Watch, keys and coins up to 30 mm across spend the night on this tray, which spans two 25 mm round posts with axes 424 mm apart and may reach 100 mm forward of them. Each post has a glue mortise facing the other, centred on its axis, 15.2 mm wide and 18.2 mm high, with corner radii of 4.1 mm at the top and 2.1 mm at the bottom, and running 3 mm past the axis; a 3.5 x 40 mm screw comes through from outside at mid-height and enters the tray by 30 mm. Things must not roll off, a hand may lean on the front edge with 100 N, the look is traditional and lightly aged, and 2,000 are needed a year.

A hand on the front edge tries to twist the tray out of its posts. With the hand 67.5 mm forward and near one end, that end takes up to 100 x 0.0675 = 6.8 Nm. I let the back rim run on at its full 15 x 18 mm into the mortises, where the shear stays under 8 MPa, and stop it 2 mm past each axis to leave 1 mm of end room.

The tray is one beech board, 83 mm deep and 428 mm long: a 10 mm floor with a 39 mm flat for coins, between rims that stand 8 mm above it. Moulded right through to a single section, it would have no rim at all across either end of the floor, and a coin could roll off there. So the hollow is routed to a template and stops 8 mm short of each end's outline, which leaves an end rim as high as the other two. The outline meets the back rim at too sharp an angle for a cutter to follow, so the hollow ends square there and the end rim widens to 31 mm along the back rim. The end rims stop 2 mm short of the posts; from there on the back rim's front edge is rounded by 4 mm, to enter the mortises.

The ends are routed to an ogee that narrows the front lip to 304 mm. The lower edge is rounded by 2 mm to suit the mortise. Each end has a 2.5 mm pilot, 33 mm deep, and the lip has four small pits.

The part in FreeCAD (millimetres):

```python
"""Tray."""

import math

import FreeCAD as App
import Part
from FreeCAD import Vector

POST_CENTRES = 424
POST_X = POST_CENTRES / 2
LEAD_IN = 1  # the back rim's ends narrow by this on each side, over twice that length
SCREW_PILOT = 2.5
PILOT_DEPTH = 33
PIT_D, PIT_DEPTH = 1.5, 1.2  # wormholes of the antique finish
TRAY_D = 83
TRAY_H = 18
TRAY_FLOOR = 10
TRAY_EASE = 2
RIM_T = 15
RIM_R = 4
TRAY_BACK = RIM_T / 2
TRAY_FRONT = RIM_T / 2 - TRAY_D
RIM_PAST = 2  # the rim ends so far past each post's axis
TRAY_X = POST_X + RIM_PAST
TRAY_SECTION = [(TRAY_BACK, 0, 0), (TRAY_BACK, TRAY_H - RIM_R, 0), (TRAY_BACK - RIM_R, TRAY_H, RIM_R),
                (RIM_R - TRAY_BACK, TRAY_H, 0), (-TRAY_BACK, TRAY_H - RIM_R, RIM_R),  # back rim
                (-11, 12, 4), (-15, TRAY_FLOOR, -6), (-54, TRAY_FLOOR, 0), (-61, 14.5, -8), (-66, TRAY_H, 5.5),  # bead, floor
                (-68.5, TRAY_H, 0), (-72, 15.5, 3.7), (TRAY_FRONT, 12, 3.5), (TRAY_FRONT, 0, 0)]  # lip
TRAY_END = [(152, TRAY_FRONT, 0), (164, -56, 26), (201, -TRAY_BACK, -56),  # ogee
            (TRAY_X - 2 * LEAD_IN, -TRAY_BACK, 0), (TRAY_X, LEAD_IN - TRAY_BACK, 0),
            (TRAY_X, TRAY_BACK - LEAD_IN, 0), (TRAY_X - 2 * LEAD_IN, TRAY_BACK, 0)]
# The right end rim in plan: its inner side lies 8 mm or more inside the ogee, its outer end stays clear of the post
# The cutter's radius in the hollow's corners is left off
END_RIM = [(167, 0, 0), (167, -24, 0), (156, -56, 64), (150, -67, -18), (198, -67, 0), (198, 0, 0)]
TRAY_PITS = [(-75, 11), (-6, 7), (64, 9), (85, 11)]  # x, z on the lip


def trace(rows):
    """Draws an outline's rows, anticlockwise, on the XY plane and closes it to a face."""
    edges = []
    for (x0, y0, _), (x, y, radius) in zip(rows, rows[1:] + rows[:1]):
        start, end = Vector(x0, y0, 0), Vector(x, y, 0)
        if radius:
            chord = end - start
            sagitta = abs(radius) - math.sqrt(radius**2 - (chord.Length / 2) ** 2)
            outward = Vector(chord.y, -chord.x, 0).normalize()
            middle = (start + end) * 0.5 + outward * math.copysign(sagitta, radius)
            edges.append(Part.Arc(start, middle, end).toShape())
        else:
            edges.append(Part.LineSegment(start, end).toShape())
    return Part.Face(Part.Wire(edges))


def both_ends(shape):
    """The right end's shape together with its mirror image at the left end."""
    return shape.fuse(shape.mirror(Vector(0, 0, 0), Vector(1, 0, 0))).removeSplitter()


def tray_plan():
    """The right half of the plan."""
    return trace([(0, TRAY_FRONT, 0), *TRAY_END, (0, TRAY_BACK, 0)])


def tray_section():
    """The section, stood up across the tray's left end."""
    face = trace(TRAY_SECTION)
    face.Placement = App.Placement(Vector(-TRAY_X, 0, 0), App.Rotation(Vector(1, 1, 1), 120))
    return face


# They fill the section's hollow at both ends; the plan trims them to the ogee
end_rims = both_ends(trace(END_RIM).extrude(Vector(0, 0, TRAY_H)))
screw_pilots = both_ends(
    Part.makeCylinder(SCREW_PILOT / 2, PILOT_DEPTH, Vector(TRAY_X - PILOT_DEPTH, 0, TRAY_H / 2), Vector(1, 0, 0))
)
pits = [
    Part.makeCylinder(PIT_D / 2, PIT_DEPTH, Vector(x, TRAY_FRONT, z), Vector(0, 1, 0))
    for x, z in TRAY_PITS
]

tray = both_ends(tray_plan().extrude(Vector(0, 0, TRAY_H)))
tray = tray.makeFillet(TRAY_EASE, [edge for edge in tray.Edges if edge.BoundBox.ZMax < 0.01])
profile = tray_section().extrude(Vector(2 * TRAY_X, 0, 0)).fuse(end_rims).removeSplitter()
tray = tray.common(profile).cut(screw_pilots)
for pit in pits:
    tray = tray.cut(pit)

result = tray.removeSplitter()
Part.show(result)
```
